- Carries a mower's blade motor and slides up and down with it, through a 76 mm opening in a sealed hull.
- Datum: spindle axis, blade underside at z 0, in mm.
- Motor: 57 in diameter, 60 long, face at z 33, spigot 25, four M4 on a 38 circle.
- Blade guard: bolted below by the same screws, which must not squeeze plastic.
- Rods: 8 in diameter at (±40, 42). Travel stops meet the slide at z 89 and z 114.
- Lifting nut: at (0, 50), barrel 10.2, two M3 at x ±8.
- Rubber seal: its lip lies under the cup, with a bead 2.2 x 2.4 at radius 29.8.
- Magnet 8 x 3 at (44, -11), top at z 116.5.
- Lift 80 N, moving mass up to 1.5 kg with clippings stuck to it.
- Wet below, dry above; 60,000 a year.

The lift acts 8 mm from the rods' line and the weight 42 mm on its other side, so the slide must not bind. Sleeves 25 mm long, from z 89 to 114, do that: with friction of 0.3 the lift needed is about 40 N of the 80 available. Their ends also meet the travel stops.

Glass-filled nylon is stiff and makes cup, flange and sleeves in one moulding. Both sleeves are drilled to 8.2 mm in one jig, because moulded holes would taper. If damp air makes the 80 mm between the rods grow by 0.2%, or 0.16 mm, that play takes it.

The wall is 2.5 mm and the floor 4. The floor has a groove for an O-ring against the motor's face and one, 1.6 mm deep, for the rubber bead. Its four screw holes are 6.2 mm, for steel sleeves that take the clamping force. A rib ties each guide sleeve to the cup.

The model, in CadQuery:

```python
"""Motor cup."""

import math
import cadquery as cq

WALL = 3
DRAFT, SLIGHT = 1, 0.7  # degrees: on flange, sleeves and magnet boss; on the cup's wall, on ribs and in bores
SIDES = (1, -1)
MAGNET_H = 3
MAGNET_SEAT = 8.2
SPINDLE_Y = -175
CUP_Z = 29
CUP_D = 68
CUP_TOP = 114
MOTOR_PCD = 38
ROD_AT = (40, 42)
ROD_D = 8
SCREW_Y = 50
BEAD_R = (29.8, 58.5)
BEAD_GROOVE = (3.6, 1.6)
SPACER = (4.3, 6, 8)  # steel sleeves take the motor screws' load off the plastic: bore, outside, length
HOME_AT = (44, -186)
HOME_RISE = 2.5
CENTRE = [(0, 0)]


def tan(degrees):
    return math.tan(math.radians(degrees))


def polar(r, degrees):
    return r * math.cos(math.radians(degrees)), r * math.sin(math.radians(degrees))


def both(half):
    """A symmetric outline, or pattern of places, from its +x half."""
    return list(half) + [(-c[0], *c[1:]) for c in half[::-1] if c[0]]


def turned(profile, places=CENTRE):
    """A profile (r, z) revolved about Z, at each of the places."""
    solid = cq.Workplane("XZ").polyline(profile).close().revolve(360, (0, 0), (0, 1)).val()
    return cq.Workplane("XY").pushPoints(places).eachpoint(lambda loc: solid.moved(loc))


def post(places, z0, z1, d, draft=DRAFT):
    """Round posts, d across at the tip z1 and thicker toward the root z0."""
    return turned([(0, z0), (d / 2 + abs(z1 - z0) * tan(draft), z0), (d / 2, z1), (0, z1)], places)


def bore(places, mouth, floor, d, lead=0.4, draft=SLIGHT):
    """Holes with a lead-in chamfer, d across at the floor; one deeper than a wall has draft."""
    depth = abs(floor - mouth)
    way, r = math.copysign(1, floor - mouth), d / 2 + (depth > WALL) * depth * tan(draft)
    return turned(
        [(0, mouth - way * 0.1), (r + lead + 0.1, mouth - way * 0.1), (r, mouth + way * lead), (d / 2, floor), (0, floor)],
        places,
    )


def groove(r0, r1, z0, z1):
    return turned([(r0, z0), (r1, z0), (r1, z1), (r0, z1)])


MOTOR_SCREWS = [polar(MOTOR_PCD / 2, 45 + 90 * k) for k in range(4)]
NUT_PCD = 16
NUT_SCREWS = [(s * NUT_PCD / 2, SCREW_Y) for s in SIDES]
MOTOR_FACE, SLEEVE_LENGTH, ROD_BORE = CUP_Z + 4, 25, 8.2

RODS = both([ROD_AT])
HOME = [(HOME_AT[0], HOME_AT[1] - SPINDLE_Y)]

# flange, each corner (x, y, radius)
corners = both([(26, -39, 20), (53, -18, 12), (53, 52, 10), (14, 64, 10)])
outline = cq.Sketch().polygon([c[:2] for c in corners + corners[:1]])
for x, y, radius in corners:
    outline = outline.reset().vertices(cq.NearestToPointSelector((x, y, 0))).fillet(radius)
flange = cq.Workplane("XY", origin=(0, 0, CUP_TOP)).placeSketch(outline.reset()).extrude(-WALL, taper=DRAFT)

# rib from the cup's wall to a rod sleeve
reach, angle = math.hypot(*ROD_AT), math.degrees(math.atan2(*ROD_AT[::-1]))
start, end = CUP_D / 2 - 1, reach - 5
rib = (
    cq.Workplane("XY", origin=(0, 0, CUP_TOP - 1))
    .center((start + end) / 2, 0)
    .rect(end - start, 2.4)
    .extrude(-(SLEEVE_LENGTH - 3), taper=SLIGHT)
    .rotate((0, 0, 0), (0, 0, 1), angle)
)

cup = (
    post(CENTRE, CUP_TOP - 1, CUP_Z, CUP_D - 1.6, SLIGHT)
    .union(flange)
    .union(post(RODS, CUP_TOP - 1, CUP_TOP - SLEEVE_LENGTH, 13))
    .union(post(HOME, CUP_TOP - 1, CUP_TOP + HOME_RISE, 11.5))
    .union(rib)
    .union(rib.mirror("YZ"))
    .cut(bore(CENTRE, CUP_TOP, MOTOR_FACE, CUP_D - 6.6, 0.8))
    .cut(groove(23.8, 26.5, MOTOR_FACE - 1.55, MOTOR_FACE + 1))  # O-ring 48 x 2
    .cut(bore(CENTRE, MOTOR_FACE, CUP_Z - 1, 25.2))
    .cut(bore([(0, SCREW_Y)], CUP_TOP, CUP_TOP - 4, 10.4))
    .cut(bore(HOME, CUP_TOP + HOME_RISE, CUP_TOP + HOME_RISE - MAGNET_H, MAGNET_SEAT, 0.3))
    .cut(bore(RODS, CUP_TOP - SLEEVE_LENGTH, CUP_TOP + 1, ROD_D - 0.8, 0.8))
    .cut(groove(BEAD_R[0] - BEAD_GROOVE[0] / 2, BEAD_R[0] + BEAD_GROOVE[0] / 2, CUP_Z - 1, CUP_Z + BEAD_GROOVE[1]))
    .cut(bore(MOTOR_SCREWS, CUP_Z, MOTOR_FACE + 1, SPACER[1] + 0.2))
)

top = cq.Workplane("XY", origin=(0, 0, CUP_TOP))
cup = cup.copyWorkplane(top).pushPoints(NUT_SCREWS).hole(3.3)
cup = cup.copyWorkplane(top).pushPoints(RODS).hole(ROD_BORE)

result = cup
```
